We need the horizontal panel that divides a highboard's upper tier from its sliding-door storage. Measure x from the cabinet's centre and y back from its front.

The case sides' inner faces are at x = ±678. In front, a solid track rail, 22 mm thick, ends at y = 48. It has a tongue at mid-thickness, 6 mm long and 5.9 thick. The cabinet's back sheet passes behind at y = 410. Two 18 mm uprights stand on the panel, centred at x = ±347, and one 18 mm partition supports it from below at x = 223.

Allow 300 N at the left upright. The sliding doors below have 6 mm of headroom, so sag must stay well under that. Heated living room; the top face shows inside the bar. 200 a year.

The long span runs from the left side to the lower partition: 678 + 214 = 892 mm. I take the load at mid-span, which is worse than its true place. I choose teak-faced plywood, which stays flat and keeps its width in a heated room. At 22 mm it matches the rail. With 7 GPa, 300 N bends it 300 x 892³ / (48 x 7,000 x 321,000) = 2 mm, a third of the headroom.

The panel is 1,356 x 362 mm. Its front edge has a groove 6 mm wide and 6.5 deep, so the rail's tongue doesn't bottom before the joint closes.

All uprights and sides join by 8 mm dowels, four to a joint, at y = 65, 165, 265 and 365. Holes in the faces are 16 mm deep and leave 6 mm of wood. Those in the ends are 21 deep, to take the other 20 mm of a 35 mm dowel. It is sawn and grooved on the router, bored in a jig, and lacquered with the glue faces masked.

CAD program (FreeCAD, mm):

```python
"""Deck."""

import FreeCAD as App
import Part
from FreeCAD import Vector

WIDTH = 1400
PANEL = 22
THIN_PANEL = 18
BAR_W = 676
INSIDE_X, BAR_X = WIDTH / 2 - PANEL, BAR_W / 2
PARTITION_X = BAR_X + THIN_PANEL / 2
BACK_Y = 410
TRACK_RAIL_W = 48
EDGE_TONGUE, EDGE_GROOVE = 6, 6.5  # a lipping's square tongue, and the depth of its groove
DIVIDER_X = 223
DOWEL, DOWEL_L, DOWEL_IN_FACE, DOWEL_Y = 8, 35, 15, (65, 165, 265, 365)
HANDS = (-1, 1)


def drilled(d, depth, start, direction):
    """A blind hole that ends in a twist drill's point."""
    shank = Part.makeCylinder(d / 2, depth, start, direction)
    point = Part.makeCone(d / 2, 0, 0.3 * d, start + direction * depth, direction)
    return shank.fuse(point)


def lying_panel(rear):
    """The plywood behind a track rail, grooved for its tongue."""
    panel = Part.makeBox(2 * INSIDE_X, rear - TRACK_RAIL_W, PANEL, Vector(-INSIDE_X, TRACK_RAIL_W, 0))
    groove = Part.makeBox(
        2 * INSIDE_X, EDGE_GROOVE, EDGE_TONGUE, Vector(-INSIDE_X, TRACK_RAIL_W, (PANEL - EDGE_TONGUE) / 2)
    )
    return panel.cut(groove)


deck = lying_panel(BACK_Y)

# dowel holes for the lower partition, from below
holes = [Part.makeCylinder(DOWEL / 2, DOWEL_IN_FACE + 1, Vector(DIVIDER_X, y, 0)) for y in DOWEL_Y]

# dowel holes for the upper partitions, from above
holes += [
    Part.makeCylinder(DOWEL / 2, DOWEL_IN_FACE + 1, Vector(h * PARTITION_X, y, PANEL), Vector(0, 0, -1))
    for h in HANDS
    for y in DOWEL_Y
]

# dowel holes in the ends, for the sides
holes += [
    drilled(DOWEL, DOWEL_L - DOWEL_IN_FACE + 1, Vector(h * INSIDE_X, y, PANEL / 2), Vector(-h, 0, 0))
    for h in HANDS
    for y in DOWEL_Y
]

result = deck.cut(holes)
Part.show(result)
```
